Design the threshold over which three battery modules enter an outdoor cabinet. Each weighs 43 kg (422 N), has a steel case 434 mm wide, and is set down at the front and pushed in by hand. Depths count from the door's face, heights from the cabinet's underside.

- The threshold is glued onto the painted edge of the door frame, which is flat from 9.5 to 26.5 mm deep, at a height of 22.2 mm. In front of it the edge bends down into the lip that seals the door.
- A bearer follows at 32.3 mm, with its top at 23.7 mm. Modules must pass onto it without a step.
- The front module stays with its front edge at 24.1 mm and must stand level there.
- Side guides leave 474 mm of width at a depth of 32 mm, and more toward the front.
- Sliding cases mustn't scrape frame or lip, and wear mustn't start rust.
- Yearly need: 1,000.

The frame's edge lies 1.52 mm below the bearer's top, so a plate of 1.52 mm sheet makes up the difference. It is 22.5 mm deep and ends 0.2 mm before the bearer, which also covers the gap behind the frame.

Steel cases would soon scrape through a coating. I therefore choose bare stainless 304, laser cut, with the ramp ground afterwards.

The ramp starts from a nose of 0.3 mm, so a module meets hardly any edge, and climbs at 8° over 8.7 mm. Lifting a full 422 N up it adds 422 × tan 8° = 59 N to the push. It ends at a depth of 18.2 mm, 5.9 mm before the front module's resting edge, which thus stands on the flat.

At 470 mm the plate is wider than a module and still clears the guides by about 2 mm at each end. The corners are rounded to 2 mm.

The model, in build123d:

```python
"""Sill plate. A stainless threshold: it keeps the modules off the sealing lip, ramps them up to the bearer, and bears the front one's edge.
y = 0 is the plate's front edge, 9.5 mm behind the door's face; z = 0 is its underside, 22.2 mm above the cabinet's."""

from math import radians, tan
from build123d import *

T = 1.52
SILL_L = 470
SILL_W = 22.5
SILL_RAMP = 8
SILL_NOSE = 0.3
SILL_CORNER = 2


def sill_blank():
    with BuildPart() as blank:
        with BuildSketch():
            RectangleRounded(SILL_L, SILL_W, SILL_CORNER, align=(Align.CENTER, Align.MIN))
        extrude(amount=T)
    return blank.part


with BuildPart() as plate:
    add(sill_blank())
    with BuildSketch(Plane.YZ):
        Polygon((0, SILL_NOSE), ((T - SILL_NOSE) / tan(radians(SILL_RAMP)), T), (0, T), align=None)
    extrude(amount=SILL_L / 2, both=True, mode=Mode.SUBTRACT)

result = plate.part
```
